A 1.8 kg servo motor drives a toothed belt on a robot's elbow, and its mount must let the belt be tightened by moving the motor 2 mm either way. Taking the motor's axis as datum, the casting gives support on one side only: a ledge from 32.5 to 63 mm toward the driven shaft, with M4 threads at 41 and 55 mm, 16 mm to each side of the centreline. The motor hangs below through a 65 × 64 mm window; it has a 60 mm square flange, a 50 mm spigot 5 mm high and four 4.5 mm holes on a 70 mm circle. The belt pulls with up to 200 N, 13 mm above the ledge. We build 600 robots a year.

With a ledge on one side only, the mount is a cantilever: a flat 93 × 60 mm plate, laser cut from 4 mm S235 and zinc plated.

The belt's pull and the hanging motor together bend it by about 4 N m at the window's edge. Over 60 × 4 mm that is some 25 MPa, so 4 mm is enough. It also gives the motor's M4 screws a full diameter of thread, tapped straight into the plate, so no nuts are needed.

The spigot centres in a 50.2 mm hole. Four slots, 4.5 mm wide, lie over the ledge's threads and allow the 2 mm of travel each way. Two rows of screws, 14 mm apart, resist the tilt. The 60 mm width matches the motor's flange.

CAD program (OpenSCAD, mm):

```openscad
// J4 motor plate.

$fn = 96;

// J4 motor
MOTOR_SPIGOT = 50;
MOTOR_CIRCLE = 70;
MOTOR_SCREW = 4;
CORNERS = [45, 135, 225, 315];

PLATE_T = 4;  // sliding motor plates
J4_PLATE_SCREWS = [for (u = [41, 55], v = [-16, 16]) [u, v]];  // from the motor's axis
PLATE_W = 60;
PLATE_END = 63;
CORNER_R = 7;
SLOT_TRAVEL = 4;
CLEARANCE = 4.5;  // M4
eps = 0.01;

module frame(u0, u1, v0, v1, r) {
    offset(r = r) offset(delta = -r)
        translate([u0, v0]) square([u1 - u0, v1 - v0]);
}

module slot(travel, w) {
    hull()
        for (u = [-travel / 2, travel / 2])
            translate([u, 0]) circle(d = w);
}

// A motor's plate, with slots to tighten the belt by.
module sliding_plate(u0, u1, screws) {
    linear_extrude(PLATE_T)
        difference() {
            frame(u0, u1, -PLATE_W / 2, PLATE_W / 2, CORNER_R);
            circle(d = MOTOR_SPIGOT + 0.2);
            for (p = screws)
                translate(p) slot(SLOT_TRAVEL, CLEARANCE);
        }
}

difference() {
    sliding_plate(-PLATE_W / 2, PLATE_END, J4_PLATE_SCREWS);

    // motor screws
    for (a = CORNERS)
        rotate([0, 0, a])
            translate([MOTOR_CIRCLE / 2, 0, -eps])
                cylinder(d = MOTOR_SCREW, h = PLATE_T + 2 * eps);
}
```
